Mattress cores slide along rows of cantilevered arms with a stocking gathered round the outside. This is one of the arms between the corners.

Datum: the arm's rear end, on its outer face.
- It lies on a slide plate, 110 mm wide, that supports it up to 315 mm. The core runs 60 mm above that plate.
- Under it, four M5 screws with 8.5 mm heads, at 264 and 296 mm and 18 mm either side of the middle, must be reached with the arm in place.
- An 8 mm tip plate ends at 2,000 mm. A flat 2 mm cap, as wide as the arm, is welded over the rear end.
- A plastic sleeve covers the outer face and sides, 4 mm a side. Five M6 screws from the core's side hold it, 230 to 1,430 mm from the tip at a pitch of 300 mm.
- Neighbouring arms close up to a pitch of 120 mm.
- Tip load 250 N. Cores may sag as they enter.
- 200 a year; no rust.

I start from the room: at a pitch of 120 mm, with 4 mm of sleeve a side, a 110 mm arm leaves 2 mm between neighbours. With the core 60 mm above the slide, the section is 110 x 60 mm. A 2 mm wall in stainless 304 is enough: 250 N x 1.685 m = 421 N m over 13.9 cm³ is 30 N/mm², and the tip sinks about 5 mm.

The tube is sawn to 1,992 mm, which leaves 8 mm for the tip plate. Its rear end is mitred at 30° and closed by the cap, so that a sagging core meets a ramp 104 mm long instead of an edge.

Four 11 mm holes go through both walls over the slide's screws, wide enough for the heads as well as the key. They lie where the slide backs the tube, so they don't weaken the free length. Five 6.6 mm holes take the sleeve's screws. The arm is passivated after welding.

The model, in build123d:

```python
"""Inner arm."""

import math
from collections import namedtuple
from build123d import *

X, Y, Z = Vector(1, 0, 0), Vector(0, 1, 0), Vector(0, 0, 1)
SIDES = (-1, 1)
Tube = namedtuple("Tube", "wide high wall")
CLEAR = {3: 3.4, 4: 4.5, 5: 5.5, 6: 6.6, 8: 9, 10: 11, 12: 13.5, 14: 15.5, 16: 17.5, 20: 22}
BLOCK_HOLES = [(a * 18, b * 16) for a in SIDES for b in SIDES]  # the slide's screws, across and along the arm from their middle
INNER_ARM = Tube(110, 60, 2)
ARM_Y = (200, 2200)
ARM_TIP_T = 8
ARM_L = ARM_Y[1] - ARM_Y[0] - ARM_TIP_T
ROOT_SLOPE = 30
SLEEVE_L = 1660
SLEEVE_PITCH = 300
ACCESS = 11
ROW_BEAM_YS = (150, 480)


def row(length, pitch, margin=20):
    """Evenly spaced places along a length, about its middle."""
    count = int((length - 2 * margin) // pitch) + 1
    return [(k - (count - 1) / 2) * pitch for k in range(count)]


def box_tube(plane, size):
    """Section of a cold-formed rectangular tube."""
    with BuildSketch(plane) as section:
        RectangleRounded(size.wide, size.high, 2 * size.wall)
        RectangleRounded(size.wide - 2 * size.wall, size.high - 2 * size.wall, size.wall, mode=Mode.SUBTRACT)
    return section.sketch


def drill(d, points, way, depth, mode=Mode.SUBTRACT):
    """Holes that start at the points and run along way."""
    with Locations(*[Plane(p, z_dir=way).location for p in points]):
        Cylinder(d / 2, depth, align=(Align.CENTER, Align.CENTER, Align.MIN), mode=mode)


def root_plane(size, corner):
    """The mitre at an arm's root: an inner arm rises toward the core, a corner arm widens toward +x."""
    slope, lean = math.cos(math.radians(ROOT_SLOPE)), math.sin(math.radians(ROOT_SLOPE))
    if corner:
        return Plane((-size.wide / 2, 0, size.high / 2), x_dir=(lean, slope, 0), z_dir=(slope, -lean, 0))
    return Plane((0, 0, 0), x_dir=(0, slope, lean), z_dir=(0, -lean, slope))


def sleeve_screws():
    """As y from the arm's tip."""
    return [y - SLEEVE_L / 2 for y in row(SLEEVE_L, SLEEVE_PITCH, 100)]


size = INNER_ARM
corner = False

with BuildPart() as arm:
    extrude(box_tube(Plane((0, 0, size.high / 2), x_dir=X, z_dir=-Y), size), ARM_L, dir=Y)
    split(bisect_by=root_plane(size, corner), keep=Keep.BOTTOM)
    drill(ACCESS, [(a, ROW_BEAM_YS[1] - ARM_Y[0] + b, 0) for a, b in BLOCK_HOLES], Z, size.high)
    if not corner:
        drill(CLEAR[6], [(0, ARM_Y[1] - ARM_Y[0] + y, 0) for y in sleeve_screws()], Z, size.high)

result = arm.part
```
